- Ties four motor brackets into one chassis that slides into a 35 mm tube, and anchors the rover's tail.
- Datum: tube middle and axis; x along the tube, the chassis entering toward −x. The part lies behind the motors, whose surface is 8 mm from the axis.
- Brackets: 8 mm wide, at x = ±10 and ±49.5. They bear 11 mm from the axis, each with two M2 threads 7 mm above and below centre, 3.8 mm deep.
- Tail screws: M4 at x = ±12.5, tips 11.5 mm from the axis, 821 N each at worst.
- Hatch screw: M2.5 at x = −21.5.
- Electrical socket: 16 × 6 mm with 2 mm corners, at x = −35.5; its flange bears 10 mm from the axis.
- A 2 mm stop screw in the tube wall at x = −48 reaches in to 15 mm from the axis. It must set depth and angle.
- Two a year.

The tail's pull needs real thread length, so the spine is a solid strip of aluminium and not bent sheet. It is 110 mm long and 20 mm wide, flat at 10 mm from the axis and round behind to fit the bore. Between the tube side at 17.45 mm and the screw tip at 11.5 mm, each M4 screw has about 6 mm of thread.

I mill the flat side first, with four seats 1 mm deep and 0.05 mm wider than the brackets, so each bracket is held square. The M2 heads sink into counterbores, with 1.8 mm of metal under them, and stay clear of the tube.

The leading end has a 2.1 mm slot that opens to 5 mm, so it finds the stop screw by itself. Its floor lies 0.4 mm below the screw's tip.

A pocket takes the electrical socket. On the other side a 26 × 11.5 mm window saves weight where no screw needs metal.

CAD program (CadQuery, mm):

```python
"""Spine. A strip of the tube's bore with a seat for each bracket. The slot in its leading end finds the stop screw."""

import cadquery as cq

SIDES = (1, -1)  # left, right
LEAD_IN = 0.5
M2_CLOSE = 2.2
TUBE_D = 38
TUBE_BORE = 35
TUBE_R = TUBE_D / 2
CAP_SCREW_X = 78
KEYWAY_W = 2.1
MOTOR_FACE = 51
BRACKET_D = TUBE_BORE - 0.1
FRONT_IN = 45.5
FRONT_WEB = 2.5
FRONT_OUT = MOTOR_FACE + FRONT_WEB
REAR_X, REAR_T, BRACKET_BACK = 10, 8, 11
SPINE_SCREW_Z = 7
SPINE_HALF, SPINE_W, SPINE_Y, SEAT_PLAY = 55, 20, 10, 0.05
SPINE_SEATS = [(side * x, width) for side in SIDES for x, width in ((REAR_X, REAR_T), ((FRONT_IN + FRONT_OUT) / 2, FRONT_OUT - FRONT_IN))]
SPINE_SCREWS = [(x, way * SPINE_SCREW_Z) for x, _ in SPINE_SEATS for way in (1, -1)]
SPINE_HEAD_D, SPINE_HEAD_Y = 4.2, 12.8
SPINE_WINDOW_X, SPINE_WINDOW = 30, (26, 11.5, 3.1)
TAIL_SCREW_X = 12.5  # the tail mounting points
STOP_SCREW_X, STOP_FLOOR, STOP_MOUTH_W, STOP_MOUTH_L = -48, 14.6, 5, 3  # a screw in the tube's wall keys the chassis and stops it
HATCH_SCREW_XS = (-21.5, -CAP_SCREW_X)  # into the spine, and into the right cap
LINK_X = -35.5
LINK_L = 16
LINK_W = 6
LINK_R = 2
LINK_PLAY = 0.1


def pocket(x, length, width, radius):
    """A block with rounded corners that cuts through the spine at x."""
    return cq.Workplane("XY").box(length, TUBE_D, width).edges("|Y").fillet(radius).translate((x, 0, 0))


def spine_pockets():
    """The seat of the hatch's socket, and a window that saves weight; X is the robot's."""
    socket = pocket(LINK_X, LINK_L + LINK_PLAY, LINK_W + LINK_PLAY, LINK_R + LINK_PLAY / 2)
    return socket.add(pocket(SPINE_WINDOW_X, *SPINE_WINDOW)).combine()


strip = (
    cq.Workplane("XY")
    .box(2 * SPINE_HALF, TUBE_R - SPINE_Y, SPINE_W, centered=(True, False, True))
    .translate((0, SPINE_Y, 0))
)
spine = (
    cq.Workplane("ZY")
    .circle(BRACKET_D / 2)
    .extrude(SPINE_HALF, both=True)
    .edges("%CIRCLE")
    .chamfer(LEAD_IN)
    .intersect(strip)
)
for x, width in SPINE_SEATS:
    spine = spine.cut(cq.Workplane("XY").box(width + SEAT_PLAY, 2 * BRACKET_BACK, TUBE_D).translate((x, 0, 0)))
spine = spine.cut(spine_pockets())

stop_slot = (
    cq.Workplane("XZ", origin=(0, TUBE_R, 0))
    .pushPoints([(-SPINE_HALF, 0)])
    .slot2D(2 * (STOP_SCREW_X + SPINE_HALF) + KEYWAY_W, KEYWAY_W)
    .extrude(TUBE_R - STOP_FLOOR)
)
stop_mouth = (
    cq.Workplane("XZ", origin=(0, TUBE_R, 0))
    .polyline([
        (-SPINE_HALF, STOP_MOUTH_W / 2),
        (-SPINE_HALF, -STOP_MOUTH_W / 2),
        (STOP_MOUTH_L - SPINE_HALF, -KEYWAY_W / 2),
        (STOP_MOUTH_L - SPINE_HALF, KEYWAY_W / 2),
    ])
    .close()
    .extrude(TUBE_R - STOP_FLOOR)
)
spine = spine.cut(stop_slot.union(stop_mouth))

spine = (
    spine.copyWorkplane(cq.Workplane("ZX", origin=(0, TUBE_R, 0)))
    .pushPoints([(z, x) for x, z in SPINE_SCREWS])
    .cboreHole(M2_CLOSE, SPINE_HEAD_D, TUBE_R - SPINE_HEAD_Y)
    .pushPoints([(0, side * TAIL_SCREW_X) for side in SIDES])
    .hole(4)  # M4
    .pushPoints([(0, HATCH_SCREW_XS[0])])
    .hole(2.5)  # M2.5
)

result = spine
```
